Crash buffers on a robot's joints need a solid foot that turns their push into the casting.

- Datum: a hardened 20 mm pin that stands 28 mm out of a flat seat on the casting; x points away from the joint's axis, y along the motion.
- The seat has M16 threads, 32 mm deep, at x = ±25.
- A buffer up to 54 mm across stands on one side or on both. Its foot is centred at x = 0, y = ±30, 40 mm above the seat.
- Each buffer's axis leans 22.5° from y toward the joint, so that it lies along the arc on which it is crushed.
- Each buffer is held by one M8 screw in its axis, and is replaced after a crash.
- Peak push: 132 kN along the buffer.
- Indoors, dusty. 400 a year.

Two flat faces at ±22.5° make a wedge, which a saw set to that angle cuts from bright S355 bar. Facing, drilling, reaming and tapping finish it, and it is painted.

The block is 80 mm long and 60 mm wide at the pin, and grows from 27 to 93 mm toward the outside. Its height of 68 mm backs the whole foot of a 54 mm buffer, which ends 67 mm above the seat.

The pin takes the blow: 132 kN / 314 mm² = 420 MPa of shear, which a hardened pin stands. On its hole it presses with 132 kN / (20 x 28) = 236 MPa, below the steel's yield. That hole is blind, 29 mm deep, so the pin is captive once the block is on. The two M16 screws keep the block from tipping; their heads are sunk 17 mm, below the top. Both faces have an M8 thread, 17 mm deep, so one block serves either side or both.

CAD program (build123d, mm):

```python
"""Buffer block."""

import math
from dataclasses import dataclass
from build123d import *

PITCH = {3: 0.5, 4: 0.7, 5: 0.8, 6: 1, 8: 1.25, 10: 1.5, 12: 1.75, 16: 2, 20: 2.5}
CLEARANCE = {3: 3.4, 4: 4.5, 5: 5.5, 6: 6.6, 8: 9, 10: 11, 12: 13.5, 16: 17.5, 20: 22}
COUNTERBORE = {3: 6.5, 4: 8, 5: 10, 6: 11, 8: 15, 10: 18, 12: 20, 16: 26, 20: 33}
DRILL_POINT = 140
LEAD_IN = 0.6
CIRCLIPS = {12: (11.5, 1, 3.3), 16: (15.2, 1, 3.7), 20: (19, 1.2, 4), 40: (37.5, 1.75, 6), 60: (57, 2, 7.4)}  # DIN 471: groove, thickness and lug
HERE = Location()
UNDER = Rot(180, 0, 0)


def corners(x, y, at=(0, 0)):
    return [(at[0] + i * x, at[1] + j * y) for i, j in ((1, 1), (-1, 1), (-1, -1), (1, -1))]


@dataclass(frozen=True)
class Holes:
    """Like holes in the face at height z of a frame; side is the way that the face looks."""
    frame: Location
    z: float
    side: int
    spots: list
    d: float
    depth: float
    pitch: float = 0
    blind: bool = False
    reamed: bool = False
    sink_d: float = 0
    sink: float = 0
    spare: float = 0  # how far the drill goes past the reamer
    point: float = DRILL_POINT

    @property
    def core(self):
        return round(self.d - self.pitch + 0.01, 1) if self.pitch else self.d - (0.5 if self.d > 13 else 0.2) * self.reamed

    @property
    def drilled(self):
        return self.depth + self.blind * (math.ceil(3 * self.pitch) + self.spare)

    def mouths(self, sunk=0):
        return [self.frame * Pos(u, v, self.z - self.side * sunk) * (HERE if self.side > 0 else UNDER) for u, v in self.spots]

    def threads(self):
        return [{"male": False, "d": self.d, "pitch": self.pitch, "from": a.position, "to": b.position}
                for a, b in zip(self.mouths(), self.mouths(self.depth))]


def tapped(frame, z, side, spots, m, depth, blind=True, pitch=0):
    return Holes(frame, z, side, spots, m, depth, pitch or PITCH[m], blind)


def clear(frame, z, side, spots, m, depth, sink=0):
    return Holes(frame, z, side, spots, CLEARANCE[m], depth, sink_d=COUNTERBORE[m] * bool(sink), sink=sink)


def reamed(frame, z, side, spots, d, depth, blind=True, spare=1):
    return Holes(frame, z, side, spots, d, depth, blind=blind, reamed=True, spare=spare)


@dataclass(frozen=True)
class Seat:
    """A round machined face or bore, open from its floor at z toward side. core is the hole that is there before; a fit has a lead-in."""
    frame: Location
    z: float
    side: int
    d: float
    high: float
    core: float = 0
    fit: bool = False

    @property
    def floor(self):
        return self.frame * Pos(0, 0, self.z) * (HERE if self.side > 0 else UNDER)


@dataclass(frozen=True)
class Flat:
    """A machined flat over the rectangle from low to high, open from z toward side."""
    frame: Location
    z: float
    side: int
    low: tuple
    high: tuple
    stock: float


@dataclass(frozen=True)
class Slot:
    """A milled slot of width d along x of a frame, from the centre first to the centre last; it is open from z upward."""
    frame: Location
    z: float
    d: float
    first: float
    last: float
    high: float

    def outline(self, inset=0):
        r = self.d / 2 - inset
        return rounded_box(self.first - r, -r, self.last + r, r, r)


@dataclass(frozen=True)
class Clip:
    """A DIN 471 circlip on a shaft of diameter d; its groove runs from z toward the shaft's end."""
    d: float
    z: float

    @property
    def root(self):
        return CIRCLIPS[self.d][0]

    @property
    def width(self):
        return CIRCLIPS[self.d][1] + 0.1


BUFFER_BLOCK, BLOCK_SLANT, BUFFER_UP = (80, 60, 68), 22.5, 40  # a wedge, so that each buffer lies along the arc on which it is crushed
BLOCK_PIN = (20, 60)
BLOCK_PIN_IN = 32
BLOCK_SCREWS = [(-25, 0), (25, 0)]


def outline(points):
    """A flat face through corners (x, y), or (x, y, radius) where they are rounded."""
    stops = []
    for before, here, after in zip(points[-1:] + points[:-1], points, points[1:] + points[:1]):
        p = Vector(*here[:2])
        if len(here) > 2 and here[2]:
            u, v = (Vector(*before[:2]) - p).normalized(), (Vector(*after[:2]) - p).normalized()
            half = math.radians(u.get_angle(v)) / 2
            leg = here[2] / math.tan(half)
            stops.append((p + u * leg, p + (u + v).normalized() * (here[2] / math.sin(half) - here[2]), p + v * leg))
        else:
            stops.append((p,))
    edges = []
    for stop, following in zip(stops, stops[1:] + stops[:1]):
        if len(stop) > 1:
            edges.append(Edge.make_three_point_arc(*stop))
        if (following[0] - stop[-1]).length > 1e-6:
            edges.append(Edge.make_line(stop[-1], following[0]))
    face = Face(Wire(edges))
    return face if face.normal_at().Z > 0 else -face


def rounded_box(x0, y0, x1, y1, r):
    return outline([(x0, y0, r), (x1, y0, r), (x1, y1, r), (x0, y1, r)])


def half_section(points):
    """The sketch of a turned shape, from corners (radius, z)."""
    return Plane.XZ * outline(points)


def turned(points):
    return Solid.revolve(half_section(points), 360, Axis.Z)


def tube_section(d, bore, z0, z1):
    return half_section([(bore / 2, z0), (d / 2, z0), (d / 2, z1), (bore / 2, z1)])


def machine(*features):
    """Cuts flats, slots, seats, grooves and holes from the piece that is being built."""
    for f in features:
        if isinstance(f, Flat):
            tools = [f.frame * Pos(*f.low, f.z - f.stock * (f.side < 0)) * Solid.make_box(f.high[0] - f.low[0], f.high[1] - f.low[1], f.stock)]
        elif isinstance(f, Slot):
            tools = [f.frame * Pos(0, 0, f.z) * Solid.extrude(f.outline(), (0, 0, f.high))]
        elif isinstance(f, Clip):
            tools = [Solid.revolve(tube_section(f.d + 1, f.root, f.z, f.z + f.width), 360, Axis.Z)]
        elif isinstance(f, Seat):
            r, lead = f.d / 2, LEAD_IN * f.fit
            tools = [f.floor * turned([(0, 0), (r, 0), (r, f.high - lead), *[(r + lead, f.high)] * f.fit, (0, f.high)])]
        else:
            r, core = f.d / 2, f.core / 2
            mouth = [(f.sink_d / 2, 0), (f.sink_d / 2, -f.sink), (r, -f.sink)] if f.sink else [(r, 0)]
            point = f.drilled + core / math.tan(math.radians(f.point / 2))
            end = [*[(core, -f.depth), (core, -f.drilled)] * (core < r), (0, -point)] if f.blind else [(0, -f.depth)]
            tool = turned([(0, 0), *mouth, (r, -f.depth), *end])
            tools = [place * tool for place in f.mouths()]
        add(tools, mode=Mode.SUBTRACT)


def block_face(side):
    """Where a buffer stands on its block; x points away from the joint."""
    return Pos(0, side * BUFFER_BLOCK[1] / 2, BUFFER_UP) * Rot(0, 0, side * BLOCK_SLANT) * Rot(-side * 90, 0, 0)


def make_flat(face, t, *holes):
    """A piece of even thickness t, sawn to the outline face and drilled."""
    with BuildPart() as part:
        extrude(face, t, dir=(0, 0, 1))
        machine(*holes)
    return part.part


BLOCK_HOLES = clear(HERE, BUFFER_BLOCK[2], 1, BLOCK_SCREWS, 16, BUFFER_BLOCK[2], 17)
BLOCK_PIN_HOLE = reamed(HERE, 0, -1, [(0, 0)], BLOCK_PIN[0], BLOCK_PIN[1] - BLOCK_PIN_IN + 1)
BLOCK_TAPS = {side: tapped(block_face(side), 0, 1, [(0, 0)], 8, 17) for side in (1, -1)}


def block_outline():
    x, y, slope = BUFFER_BLOCK[0] / 2, BUFFER_BLOCK[1] / 2, math.tan(math.radians(BLOCK_SLANT))
    return outline([(u, v * (y + u * slope)) for u, v in corners(x, 1)])


result = make_flat(block_outline(), BUFFER_BLOCK[2], BLOCK_HOLES, BLOCK_PIN_HOLE, *BLOCK_TAPS.values())
```
